- The working face of a robot's rolling table. Fixtures are screwed and pinned to it.
- Datum: the table's centre; y to the rear.
- It covers a 698 x 898 core of painted plywood with 43 mm corners, edged with a strip flush with the top.
- Fixtures use M6 threads and 6 mm pins, each on its own 100 mm grid.
- Robot base: 220 across, centred at y = 250, six M8 through on a 198 circle, two of them at y = 250.
- The core has pilot holes for 5 mm wood screws at x = ±250, y = ±200 and ±400. The steel plate beneath has M6 threads at x = ±50, y = 0 and -200.
- No screw may stand proud.
- 500 N pressed down near the front edge; coolant and chips.
- At most 15 kg; 150 a year.

At most 15 kg for a plate this size decides the metal: 698 x 898 x 8 mm of aluminium weighs 13.5 kg, and steel would weigh 39. Eight millimetres also gives an M6 thread a length of 1.3 diameters.

The outline is cut by laser. The grids are drilled through a jig plate, then tapped or reamed, because pins need a truer hole than a laser leaves. Anodising guards the plate against coolant, but not the core. All 99 grid holes run through to the plywood, and coolant that stands in an open one soaks in wherever a chip or a screw's tip has broken the paint. So each table comes with soft plastic plugs for the holes not in use: 42 for the threads and 57 for the pin holes. They are 7 mm long, so that they can be pushed in flush before they meet the core. Coolant can still creep past a screw or pin in use, and there only the paint keeps it out; so a fixture's screws and pins reach in less than 8 mm, and don't touch it. The twelve countersunk screws go in with sealant under their heads.

The threads lie on six columns by eight rows, and the pin holes on seven by nine, half a pitch away, so the two grids never meet. Points within 120 mm of the base's centre are left out. That leaves 42 threads and 57 pin holes. The screws into core and steel plate are countersunk, so a fixture can lie over them. The base's six holes are plain 9 mm.

The model, in FreeCAD:

```python
"""Table top."""

import math
import FreeCAD as App
import Part
from FreeCAD import Vector

LEAD = 0.5
CLEAR = {3: 3.4, 4: 4.5, 5: 5.5, 6: 6.6, 8: 9.0}
SUNK = 2.24  # ISO 10642: head over thread
FLANGE_D = 220
BASE_CIRCLE = 198
BASE_BOLTS = 6
TABLE_W = 702
TABLE_L = 902
TABLE_R = 45
TABLE_T = 8
EDGE_T = 2
GRID = 100
TABLE_SCREWS = [(x, y) for x in (-250, 250) for y in (-400, -200, 200, 400)]
TABLE_BOLTS = [(x, y) for x in (-50, 50) for y in (-200, 0)]
COLUMN_Y = 250


def holes(points, d, sink=0):
    """Cutters for a pattern of like holes through the table, countersunk to the diameter sink."""
    r = d / 2
    if sink:
        side = [(sink / 2, LEAD), (sink / 2, 0), (r, r - sink / 2)]
    else:
        side = [(r, LEAD)]
    section = half_section([(0, LEAD), *side, (r, -TABLE_T), (0, -TABLE_T)])
    cutter = section.revolve(Vector(0, 0, 0), Vector(0, 0, 1), 360)
    return [cutter.translated(Vector(x, y, TABLE_T)) for x, y in points]


def half_section(points):
    """The face through (r, z) points that a round piece is revolved from."""
    corners = [Vector(r, 0, z) for r, z in points]
    return Part.Face(Part.makePolygon(corners + corners[:1]))


def polar(r, angle):
    return r * math.cos(math.radians(angle)), r * math.sin(math.radians(angle))


def base_bolts():
    points = [polar(BASE_CIRCLE / 2, 360 * k / BASE_BOLTS) for k in range(BASE_BOLTS)]
    return [(x, COLUMN_Y + y) for x, y in points]


def table_outline():
    width, length = TABLE_W - 2 * EDGE_T, TABLE_L - 2 * EDGE_T
    plate = Part.makeBox(width, length, TABLE_T, Vector(-width / 2, -length / 2, 0))
    corners = [e for e in plate.Edges if e.BoundBox.ZLength > TABLE_T / 2]
    return plate.makeFillet(TABLE_R - EDGE_T, corners)


def table_grid(columns, rows):
    """Grid points that the base does not take."""
    points = [(GRID * (i - (columns - 1) / 2), GRID * (j - (rows - 1) / 2)) for i in range(columns) for j in range(rows)]
    return [p for p in points if math.dist(p, (0, COLUMN_Y)) > FLANGE_D / 2 + 10]


def table_holes():
    """Both grids run through to the core; plugs close the holes that no fixture uses."""
    return (
        holes(table_grid(6, 8), 6)  # tapped M6
        + holes(table_grid(7, 9), 6)  # reamed
        + holes(TABLE_SCREWS, 5.5, sink=10.2)
        + holes(TABLE_BOLTS, CLEAR[6], sink=SUNK * 6 + 2 * 0.1 + 0.1)
        + holes(base_bolts(), CLEAR[8])
    )


result = table_outline().cut(table_holes())
Part.show(result)
```
